Two coil springs steady the rocking front axle of a service robot. Each needs an upper seat at the floor plate. Zero is the floor's underside on the spring's axis.

- Spring: 22 mm outside diameter, 33 mm long at rest, with its foot 16 mm below zero.
- Floor: 3 mm aluminium, with a 28.3 mm hole on the axis.
- Below: the axle block's top lies 14 mm under zero and rises up to 5 mm. A rubber stop begins 23 mm to one side.
- Above: a frame tube begins 21 mm to the same side; overhead there is ample room.

The spring pushes up with 270 N at rest and 490 N with the axle fully rocked, and leans with the axle by 1.35°. The robot lives indoors. We need 24 a year.

Only 16 mm lies between the spring's foot and the floor, but the spring is 33 mm long. Its seat must therefore be 17 mm above the floor's underside, so the part is a cup standing up through the hole.

A 36 mm flange, 3 mm thick, stays below and bears on the floor. The spring pushes the closed end up and so pulls the flange tight; no fastener carries load. At 490 N the flange presses with 490 / 389 mm² = 1.3 MPa, and the 2.5 mm wall sees 490 / 200 mm² = 2.5 MPa. With the axle fully up, 6 mm remains under the flange.

The 23 mm bore leaves the spring 0.5 mm a side to lean. The body is 28 mm, with a 1 mm chamfer to find the hole.

It is round throughout, so it is turned and parted from 6061-T6 bar of the flange's diameter.

CAD program (FreeCAD, mm):

```python
"""Spring cup. Stands up through the floor; its spring presses its flange against the floor's underside."""

import FreeCAD as App
import Part
from FreeCAD import Vector

PLATE = 3
WHEEL_R = 76
BLOCK = 60
ROCKER_FITTED = 33
SPRING_POCKET = 2
CUP_BORE = 23
CUP_D = 28
CUP_FLANGE_D = 36
SPRING_FOOT_Z = WHEEL_R + BLOCK / 2 - SPRING_POCKET
SPRING_HEAD_Z = SPRING_FOOT_Z + ROCKER_FITTED
FLOOR_Z = 120


def spun(*profile):
    """Revolves a profile of (diameter, z) about the z axis."""
    points = [Vector(d / 2, 0, z) for d, z in profile]
    section = Part.Face(Part.makePolygon(points + points[:1]))
    return section.revolve(Vector(0, 0, 0), Vector(0, 0, 1), 360)


seat = SPRING_HEAD_Z - FLOOR_Z
cup = spun((CUP_BORE, -PLATE), (CUP_FLANGE_D, -PLATE), (CUP_FLANGE_D, 0), (CUP_D, 0), (CUP_D, seat + PLATE - 1), (CUP_D - 2, seat + PLATE), (0, seat + PLATE), (0, seat), (CUP_BORE, seat))

result = cup
Part.show(result)
```
